Please design the plate that closes the back of a breaker truck's welded case and ties its ribs together. Measure from the truck's centreline and from the ground.

The side walls' inner faces are 386 mm either side of centre. The floor plate's top is at 60 mm. Above, the deck's rear lip hangs down to 538 mm; your plate lies against its front face. Windows in that lip start at 556 mm and must stay open. Four upright ribs, 8 mm thick, meet the plate's front, with inner faces 101 and 208 mm either side of centre.

Accessories need two columns of three M6 screws, 17 mm apart, with the middle ones at 417 mm, at 226 mm left and 32 mm right of centre, seen from the truck's front.

The plate carries no direct load, only the shake of 10,000 switching operations. Indoor use, 300 a year.

The plate has to close and brace, not carry, so it can be thin. The ribs divide it into strips, the widest 202 mm between the two inner ribs. Sheet of 2 mm is stiff enough over that span and weighs 5.9 kg; 4 mm would double that for nothing.

I make it flat, laser cut from S235, which welds readily to the rest of the case. It is 772 mm wide, to fit between the side walls, and stands on the floor plate.

The top edge is the one real choice. It must pass the lip's lower edge at 538 mm and stay below the windows at 556 mm. At 550 mm it overlaps the lip by 12 mm, enough for a lap weld that forgives small errors in height, and leaves 6 mm under the windows.

The six accessory holes are 6.6 mm, plain clearance for M6, because 2 mm sheet is too thin to hold a thread. Screws and nuts close them when no accessory is fitted.

The model, in FreeCAD:

```python
"""Rear wall, drawn lying flat.

x runs to the right from the truck's centreline, seen from the front, and y up from the ground. z = 0 is the rear face, which lies against the deck's lip.
"""

import FreeCAD as App
import Part
from FreeCAD import Vector

CLEAR = {3: 3.4, 4: 4.5, 5: 5.5, 6: 6.6, 8: 9, 10: 11, 12: 13.5, 14: 16, 16: 17.5}
CASE_X, WALL_T = 390, 4
INNER_X = CASE_X - WALL_T
CASE_BOTTOM = 56
FLOOR_T = 4
REAR_T = 2
FLOOR_Z = CASE_BOTTOM + FLOOR_T
REAR_TOP = 550
REAR_SCREWS = [(x, 417 + 17 * k) for x in (-226, 32) for k in (-1, 0, 1)]  # they shut the holes for accessories


def drill(shape, d, centres, start, end):
    holes = [Part.makeCylinder(d / 2, end - start + 2, Vector(x, y, start - 1)) for x, y in centres]
    return shape.cut(holes)


wall = Part.makeBox(2 * INNER_X, REAR_TOP - FLOOR_Z, REAR_T, Vector(-INNER_X, FLOOR_Z, 0))
wall = drill(wall, CLEAR[6], REAR_SCREWS, 0, REAR_T)

result = wall
Part.show(result)
```
